A robotic mower's battery goes in from below through an opening of 61.6 x 205.6 mm in a flat housing floor, and a screwed cover closes it. We need the seal between the two, 3,000 a year. Measured from the opening's centre, the cover's wall has its inner edge at 62.4 x 206.4 mm with corners of 6.2 mm, and a low rim on the cover stands round the seal at 69 x 213 mm with corners of 9.5 mm. Solid stops hold cover and floor 2 mm apart. The mower is hosed down and left in the rain, and the cover comes off upside down whenever the battery is changed, so the seal must stay with it.

The gap is fixed at 2 mm by solid stops, so the seal has to be soft enough to close it without bowing the cover between its screws. Closed-cell foam does that and soaks up no water. I take 3 mm sheet, which is squeezed by a third.

The frame is 62.4 x 206.4 mm inside, flush with the cover's wall, and 69.6 x 213.6 mm outside. That is 0.3 mm a side more than the rim, but the press fit alone doesn't keep it there. It squeezes the long sides by 0.6 mm in 213.6 mm, or 0.28%, and a strip 3.6 mm wide and 206 mm long buckles at about 0.1%; with nothing inside them and no adhesive, they bow inward and hang out of the upturned cover. So the sheet has a self-adhesive back over the full 3.6 mm of the band, of a grade for polypropylene, which the cover is moulded from; the rim only places the frame. The adhesive has little to hold: the frame weighs about 1 g, or 0.01 N, and a squeezed side pushes with 3.6 x 3 x 0.0028 = 0.03 N, if the foam's modulus is as high as 1 N/mm2. Even a modest peel strength of 3 N per cm of width gives 1.1 N on this band. The band is 3.6 mm wide and lies wholly on the floor round the opening, 0.4 mm from its edge.

It is a flat frame with no screw holes, so a steel-rule die cuts it in one stroke, together with the adhesive's liner. The liner is peeled off just before the frame is pressed into the rim, onto a clean, dry cover.

CAD program (CadQuery, mm):

```python
"""Battery gasket. The opening's centre is at x = 83, y = 0; the face at z = 0 is self-adhesive and lies on the cover."""

import cadquery as cq

GASKET_T = 3
GASKET_GRIP = 0.3  # a side, by which the frame is larger than the cover's rim
PACK = (60, 204, 53)
PACK_X = 83
PACK_R = 5


def outline(grow=0.0):
    """The pack's plan with its rounded corners, moved outward by grow."""
    return (
        cq.Sketch()
        .rect(PACK[0] + 2 * grow, PACK[1] + 2 * grow)
        .vertices()
        .fillet(PACK_R + grow)
        .reset()
    )


outer = 4.5 + GASKET_GRIP
inner = 1.2
thickness = GASKET_T

opening = cq.Workplane("XY", origin=(PACK_X, 0, 0)).placeSketch(outline(inner)).extrude(thickness)

gasket = (
    cq.Workplane("XY", origin=(PACK_X, 0, 0))
    .placeSketch(outline(outer))
    .extrude(thickness)
    .cut(opening)
)

result = gasket
```
